A robot's hull holds its battery and electronics under a drawer cabinet that may bring spilled drinks with it. This part covers the hull's open top. The rim is 234 mm wide and 347 mm long, with a flat lip 22 mm wide all round; its edges are bends with a 3.5 mm outer radius. The cabinet, with lamp and load about 70 N, stands on two stiff cross bars and is held by four M5 screws into the lip, 104 mm either side of the centreline, 50 and 250 mm ahead of the rear face. The cover must come off for service. Make 20 a year.

The cabinet's bars span the hull and bring their load down beside the screws, onto the lip. The cover hardly bends, so 1 mm 5052-H32 is enough. At 234 x 343.5 mm it weighs about 215 g.

It is a flat laser-cut blank without folds. It starts 3.5 mm behind the front face, clear of the bend there. There are no openings over the electronics.

Four 5.5 mm holes let the cabinet's own screws clamp it. It needs no fasteners of its own, and comes free as soon as the cabinet is lifted off. Corners have a 3 mm radius, and powder coating protects the surface from disinfectant.

The model, in build123d:

```python
"""Deck."""

from build123d import *

CUT = Mode.SUBTRACT
SHEET, BEND_R, DECK_T = 1.5, 2, 1
HULL_W = 234
NOSE_Y = -197
REAR_Y = 150
DECK_BOLTS = [(x, y) for x in (104, -104) for y in (-100, 100)]

front = NOSE_Y + BEND_R + SHEET
with BuildPart() as deck:
    with BuildSketch():
        with Locations((0, (front + REAR_Y) / 2)):
            RectangleRounded(HULL_W, REAR_Y - front, 3)
        with Locations(*DECK_BOLTS):
            Circle(5.5 / 2, mode=CUT)
    extrude(amount=DECK_T)

result = deck.part
```
